Design the closed side wall of a control cabinet that must reach IP54 and carries no machine load. Take the cabinet's lower front corner on the deck as datum. The wall starts 24 mm back, where a chamfered front panel meets it, and ends at a seam 739 mm back. The roof's outer face is at 968 mm, and a 45° console slopes from there down to the front at 684 mm. M5 threads in the deck lie 120, 360 and 600 mm back, 15 mm inside the wall's outer face. A filter fan for a 125 mm square cut-out reaches 48 mm inward. Cool air enters low at the front. An equipment plate 730 mm high stands 35 mm inside the wall's outer face, 144 to 694 mm back. 200 a year.

The fan decides the layout. It reaches 48 mm inward and the equipment plate stands at 35 mm, so the fan must sit above the plate. Centred 848 mm up and 510 mm back, its cut-out begins at 785.5 mm, which is 55 mm clear. There it also draws the warm air across the cabinet from the low inlet.

The wall is 1.5 mm DC01, cut by laser with one bend. Its upper edge stops at 966.5 mm, under the roof sheet, and its front edge follows the console at 45°.

A 24 mm flange turns inward along the deck, with three 5.5 mm holes over the threads. It stops short of both ends, with 2 mm relief slots, so that the wall itself runs down to the deck at the front and at the seam. The rear edge keeps 0.3 mm from the seam's middle.

As cut, the wall is not tight: each relief slot leaves a hole 2 mm wide and 5 mm high at the deck, and the seam is open by 0.6 mm. For IP54 a strip is welded behind the seam, and after assembly sealant closes the seam, the slots and the whole foot along the deck.

The model, in CadQuery:

```python
"""Vent side. From the cabinet's lower front corner x runs back and y up; z points out of the cabinet, with the wall's inner face at z = 0."""

import math
import cadquery as cq

CAB_H = 968
SHEET = 1.5
CAB_CHAMFER, SLOPE_RUN = 24, 284  # the console slopes at 45 degrees
SEAMS, SEAM_GAP = (739, 969), 0.6
CAB_FLANGE, CAB_SCREWS = 24, (120, 360, 600)  # inward flange on the deck
VENT_CUT = 125
SIDE_VENT = (510, 848)
CLEARANCE = {2.5: 2.9, 3: 3.4, 4: 4.5, 5: 5.5, 6: 6.6, 8: 9, 10: 11, 12: 13.5}

BEND_RADIUS = SHEET
KNEE = CAB_H - SLOPE_RUN  # where the console meets the front
UNDER_KNEE = KNEE - SHEET * math.sqrt(2)  # the console's underside, carried on to the front face

low, top, end = BEND_RADIUS + SHEET, CAB_H - SHEET, SEAMS[0] - SEAM_GAP / 2
slope_top = top - UNDER_KNEE
diag = math.sqrt(0.5)

# the wall, with bend reliefs at the ends of the flange and a 1 mm chamfer at the top of the slope
wall = (
    cq.Workplane("XY")
    .polyline([
        (CAB_CHAMFER, 0), (50, 0), (50, low + 2), (52, low + 2), (52, low),
        (end - 32, low), (end - 32, low + 2), (end - 30, low + 2), (end - 30, 0),
        (end, 0), (end, top),
        (slope_top + 1, top), (slope_top - diag, top - diag),
        (CAB_CHAMFER, UNDER_KNEE + CAB_CHAMFER),
    ])
    .close()
    .extrude(SHEET)
)

# the flange on the deck with its bend, drawn in section
flange = (
    cq.Workplane("YZ", origin=(52, 0, 0))
    .moveTo(low, 0)
    .lineTo(low, SHEET)
    .threePointArc((low - low * diag, -BEND_RADIUS + low * diag), (0, -BEND_RADIUS))
    .lineTo(0, SHEET - CAB_FLANGE)
    .lineTo(SHEET, SHEET - CAB_FLANGE)
    .lineTo(SHEET, -BEND_RADIUS)
    .threePointArc((low - BEND_RADIUS * diag, -BEND_RADIUS + BEND_RADIUS * diag), (low, 0))
    .close()
    .extrude(end - 32 - 52)
)

screw_holes = (
    cq.Workplane("XZ")
    .pushPoints([(x, SHEET - CAB_FLANGE + 9) for x in CAB_SCREWS])
    .circle(CLEARANCE[5] / 2)
    .extrude(-SHEET)
)

vent = cq.Workplane("XY").center(*SIDE_VENT).rect(VENT_CUT, VENT_CUT).extrude(SHEET)

result = wall.union(flange).cut(screw_holes).cut(vent)
```
